- Top beam of a camera's yoke. It hangs from the pan motor and carries an arm at each end, and the tilt axis runs between the arms.
- Datum: the tilt axis below the pan axis, x right, y forward, z up.
- Pan motor: flat turning face at z = 72, three M2.5 threads on a 19 mm circle, 6 mm hollow shaft.
- Arms: inner faces at x = ±43, 44 mm wide. Each has 3.4 mm holes at y = ±12 and reamed 3.02 mm holes at y = ±17.5, all at z = 65. Both arms must line up well enough for one axis to run through them.
- Two thin leads come down the shaft and go out, one into each arm.
- Within 22 mm fore and aft of the pan axis, camera and cables sweep up to z = 54.
- A fixed lug, 8.3 mm across, stands 25.5 mm left of the pan axis from z = 75 to 81. It must stop the yoke 165° either way.
- Load: under 24 N at 3 g, 0.15 N m.
- Outdoors. 100 a year.

The motor's face and the camera's sweep leave 18 mm of height. The beam takes 14 of them, from z = 58 to 72, and is 86 mm long and 44 wide. The load is small, so PA12 printed from powder is enough.

- A tunnel of 16 × 9 mm runs from end to end, and a 10 mm hole above its middle meets the motor's shaft. The leads stay covered but for the motor screws' three wells, which open into the tunnel from below.
- The motor's three screws go in from below through 5.6 mm wells, with 3 mm of plastic under their heads.
- Screws alone would let the arms shift in their clearance holes. Two 3 mm dowels at each end set them. Their holes are drilled to 2.9 in a jig after printing, so that the dowels stay in the bridge and the arms slide on. A drill would follow printed holes and not the jig, so the print is made from `yoke_bridge_print()`, which leaves them out; `result` is the finished part, with the holes drilled. They are 5.5 mm deep: in a hole as deep as the 8 mm dowel is long, a dowel pressed home would vanish and set nothing. Here it stops at the bottom with 2.5 mm standing out, the thickness of the arm's wall.
- Each arm is held by two 2.9 mm thread-forming screws in holes 9 mm deep.
- A 5 mm peg stands 25.5 mm to the right and rises to z = 80, so it meets the lug over 5 mm of height.

The model, in CadQuery:

```python
"""Yoke bridge."""

import math
import cadquery as cq

CLEAR = {2.2: 2.6, 2.5: 2.9, 2.9: 3.4, 3: 3.4, 4: 4.5}  # clearance hole for each screw
PILOT = {2.2: 1.7, 2.9: 2.3}  # for thread-forming screws in PA12
DOWEL_L = 8
WEB = 2.5  # the arm's wall: each dowel stands out so far
TILT_Z = 346
PAN_STOP_R, PAN_PEG_D, PAN_STOP_Z = 25.5, 5, (421, 427)  # a peg on the bridge meets a lug on the housing before the leads wind up
GM_BELL_SCREWS = [(9.5, a) for a in (90, 210, 330)]
YOKE_R = 22
YOKE_IN = 43
BRIDGE_Z = (404, 418)
YOKE_SCREWS = (-12, 12)
YOKE_DOWELS, YOKE_DOWEL_SEAT = (-17.5, 17.5), 2.9  # in jig-drilled holes, they put both arms in line


def polar(spots):
    return [(r * math.cos(math.radians(a)), r * math.sin(math.radians(a))) for r, a in spots]


def bore_ends(part, d, ys, depth):
    """Bores the same row of holes into both ends, at mid-height."""
    middle = sum(BRIDGE_Z) / 2 - TILT_Z
    for s in (1, -1):
        end = cq.Workplane("YZ", origin=(s * YOKE_IN, 0, middle))
        part = part.copyWorkplane(end).pushPoints([(y, 0) for y in ys]).circle(d / 2).cutBlind(-s * depth)
    return part


def yoke_bridge_print():
    """Goes to the printer, without the dowel holes: a drill would follow them and not the jig."""
    low, high = (z - TILT_Z for z in BRIDGE_Z)
    middle = (low + high) / 2
    top = cq.Workplane("XY", origin=(0, 0, high))
    bottom = cq.Workplane("XY", origin=(0, 0, low))
    screws = [(x, -y) for x, y in polar(GM_BELL_SCREWS)]

    tunnel = (
        cq.Workplane("YZ", origin=(-YOKE_IN, 0, middle - 0.5))
        .rect(16, high - low - 5)
        .extrude(2 * YOKE_IN)
        .edges("|X")
        .fillet(3)
    )
    part = (
        cq.Workplane("YZ", origin=(-YOKE_IN, 0, middle))
        .rect(2 * YOKE_R, high - low)
        .extrude(2 * YOKE_IN)
        .edges("|X")
        .fillet(4)
        .cut(tunnel)  # cable tunnel
    )
    part = part.copyWorkplane(top).circle(10 / 2).cutBlind(-5)
    peg = top.center(PAN_STOP_R, 0).circle(PAN_PEG_D / 2).extrude(PAN_STOP_Z[1] - BRIDGE_Z[1] - 1)
    part = part.union(peg)
    part = part.copyWorkplane(top).pushPoints(screws).circle(CLEAR[2.5] / 2).cutBlind(-4)
    part = part.copyWorkplane(bottom).pushPoints(screws).circle(5.6 / 2).cutBlind(high - low - 3)
    return bore_ends(part, PILOT[2.9], YOKE_SCREWS, 9)


def make_yoke_bridge():
    """The print, with its dowel holes drilled in the jig."""
    return bore_ends(yoke_bridge_print(), YOKE_DOWEL_SEAT, YOKE_DOWELS, DOWEL_L - WEB)  # the bottom stops the dowel


result = make_yoke_bridge()
```
